Design the small pinion that carries a servo's first gear stage. It spins at about 3,000 rpm on a fixed, hardened pin of 1.47 mm, in grease.

Measure from its lower end, z = 0. A plastic wheel will be moulded round it from z = 0 to 1.6 and must never slip; it brings in about 0.026 N m at stall. From z = 1.85 to 3.45 the pinion drives a bronze wheel of 38 teeth, module 0.3, 25°, shifted inward by 0.15 module, at 7.2 mm centres. The ratio is 3.8:1, and the tooth force about 18 N. A thrust flange lies at z = -0.05 and another gear's end at z = 3.75. Yearly need: 20,000.

The ratio gives 10 teeth. Shifting them outward by 0.15 matches the wheel and thickens their roots. I run the same teeth over the full 3.7 mm: the upper part drives, and the lower part keys the moulded wheel, so no knurl or second diameter is needed.

At 18 N against bronze, a hardened surface is not required. 42CrMo4 bar, bought hardened and tempered, is turned, bored and hobbed, and no later quench can distort the bore.

That bore is 1.5 mm, which gives 0.03 mm of running play on the pin and leaves about 0.4 mm of steel under the tooth roots. Both its ends are chamfered by 0.15 mm, so the pinion drops onto the pin easily. The length leaves 0.05 mm to the gear above.

The model, in FreeCAD:

```python
"""First pinion."""

import math

import FreeCAD as App
import Part
from FreeCAD import Vector


class Gear:
    def __init__(self, module, teeth, shift, angle=20):
        self.module = module
        self.teeth = teeth
        self.shift = shift
        self.angle = angle


DECK_Z = 13.5
FIRST_PINION = Gear(0.3, 10, 0.15, 25)
BACKLASH = 0.015


def pitch_r(gear):
    return gear.module * gear.teeth / 2


def tip_r(gear):
    return pitch_r(gear) + gear.module * (1 + gear.shift)


def root_r(gear):
    return pitch_r(gear) - gear.module * (1.25 - gear.shift)


GEAR_GAP, THRUST_GAP, BUSH_FLANGE_T = 0.25, 0.05, 0.15
FIRST_FACE = 1.6
SECOND_FACE = 1.6
FIRST_Z = DECK_Z + BUSH_FLANGE_T + THRUST_GAP
SECOND_Z = FIRST_Z + FIRST_FACE + GEAR_GAP
THIRD_PINION_Z = SECOND_Z + SECOND_FACE + GEAR_GAP + THRUST_GAP
FIRST_PINION_L = THIRD_PINION_Z - THRUST_GAP - FIRST_Z
PIN_BORE = 1.5
BORE_LEAD_IN = 0.15


def polar(r, degrees):
    return Vector(r * math.cos(math.radians(degrees)), r * math.sin(math.radians(degrees)), 0)


def half_tooth(gear, r, thinner=BACKLASH):
    """Half of the angle that an involute tooth spans at radius r."""
    alpha = math.radians(gear.angle)
    there = math.acos(min(1, pitch_r(gear) * math.cos(alpha) / r))
    at_pitch = (math.pi / 2 + 2 * gear.shift * math.tan(alpha) - thinner / gear.module) / gear.teeth
    return math.degrees(at_pitch + math.tan(alpha) - alpha - math.tan(there) + there)


def toothed(gear):
    """A gear's outline, with one tooth on +x."""
    tip, root, step = tip_r(gear), root_r(gear), 360 / gear.teeth
    foot = max(root, pitch_r(gear) * math.cos(math.radians(gear.angle)))
    flank = [(r, half_tooth(gear, r)) for r in (foot, (2 * foot + tip) / 3, tip)]
    foot_a = flank[0][1]
    edges = []
    for k in range(gear.teeth):
        mid = k * step
        rising = [polar(r, mid - a) for r, a in flank]
        falling = [polar(r, mid + a) for r, a in reversed(flank)]
        if foot > root:
            edges.append(Part.LineSegment(polar(root, mid - foot_a), rising[0]).toShape())
        edges.append(Part.Arc(*rising).toShape())
        edges.append(Part.Arc(rising[-1], polar(tip, mid), falling[0]).toShape())
        edges.append(Part.Arc(*falling).toShape())
        if foot > root:
            edges.append(Part.LineSegment(falling[-1], polar(root, mid + foot_a)).toShape())
        edges.append(Part.Arc(
            polar(root, mid + foot_a),
            polar(root, mid + step / 2),
            polar(root, mid + step - foot_a),
        ).toShape())
    return Part.Face(Part.Wire(edges))


def bore(d, mouth, floor, lead_in):
    """The room of an upright hole from height mouth to height floor, with a chamfer at its mouth."""
    way = math.copysign(1, floor - mouth)
    along = Vector(0, 0, way)
    chamfer = Part.makeCone(d / 2 + lead_in, d / 2, lead_in, Vector(0, 0, mouth), along)
    hole = Part.makeCylinder(d / 2, abs(floor - mouth) - lead_in, Vector(0, 0, mouth + way * lead_in), along)
    return chamfer.fuse(hole)


def pin_bore(bottom, top, d=PIN_BORE, lead_in=BORE_LEAD_IN):
    """The room of a bore right through a gear or bush, chamfered at both ends."""
    middle = (bottom + top) / 2
    return bore(d, bottom, middle, lead_in).fuse(bore(d, top, middle, lead_in))


def make_first_pinion():
    pinion = toothed(FIRST_PINION).extrude(Vector(0, 0, FIRST_PINION_L))
    return pinion.cut(pin_bore(0, FIRST_PINION_L))


result = make_first_pinion()
Part.show(result)
```
